A rudder stock, 16 mm h9 in stainless steel, turns 35 degrees each way inside an upright tube. Please design the bearing for the tube's two ends; one shape should do for both, 60 a year. Datum: the end face of the tube, which is 36 mm outside and bored 24 mm. The shallower bore is 21 mm deep. Below the lower end the rudder blade turns 4 mm away and must not rub. At the upper end a stainless washer, 32 mm across, carries the rudder's weight of about 15 N and runs 3 mm above the datum. Side load is up to 730 N at the lower end and 440 N at the upper. The lower bearing runs in seawater, without grease, for months.

Seawater and no grease rule out plain metal on metal. Nylon would run, but it swells in water and could grip the stock. Acetal takes up little water and slides well on stainless steel, and it turns cleanly from bar.

The body is 20 mm long, so 730 N over 16 x 20 mm is 2.3 MPa, a light load for acetal. Its outside is 24.08 mm for a press fit in the 24 mm bore, with a taper over the first 1.5 mm to start it straight. The bore is turned to 16.2 mm. Pressing in closes it slightly and still leaves at least 0.1 mm of play.

A flange, 34 mm across and 3 mm thick, stops the bush at the tube's end. At the top it is the thrust face for the washer. At the bottom it leaves 1 mm to the blade.

The part in build123d (millimetres):

```python
"""Rudder bush."""

from build123d import *

STOCK_D = 16
BUSH_D = 24
BUSH_L = 20
BUSH_FLANGE = (34, 3)


def outline(points, radius=0):
    """A closed polygon as a sketch, with round corners."""
    with BuildSketch() as sketch:
        with BuildLine():
            Polyline(*points, close=True)
        make_face()
        if radius:
            fillet(sketch.vertices(), radius)
    return sketch.sketch


def turned(points):
    """A half section (radius, z) as a sketch to revolve about z."""
    return Plane.XZ * outline(points)


BUSH_BORE = STOCK_D + 0.2
BUSH_OUTSIDE = [(BUSH_D / 2 - 0.5, -BUSH_L), (BUSH_D / 2 + 0.04, 1.5 - BUSH_L), (BUSH_D / 2 + 0.04, 0), (BUSH_FLANGE[0] / 2, 0), (BUSH_FLANGE[0] / 2, BUSH_FLANGE[1])]

with BuildPart() as bush:
    revolve(turned([(BUSH_BORE / 2, -BUSH_L), *BUSH_OUTSIDE, (BUSH_BORE / 2, BUSH_FLANGE[1])]), Axis.Z)

result = bush.part
```
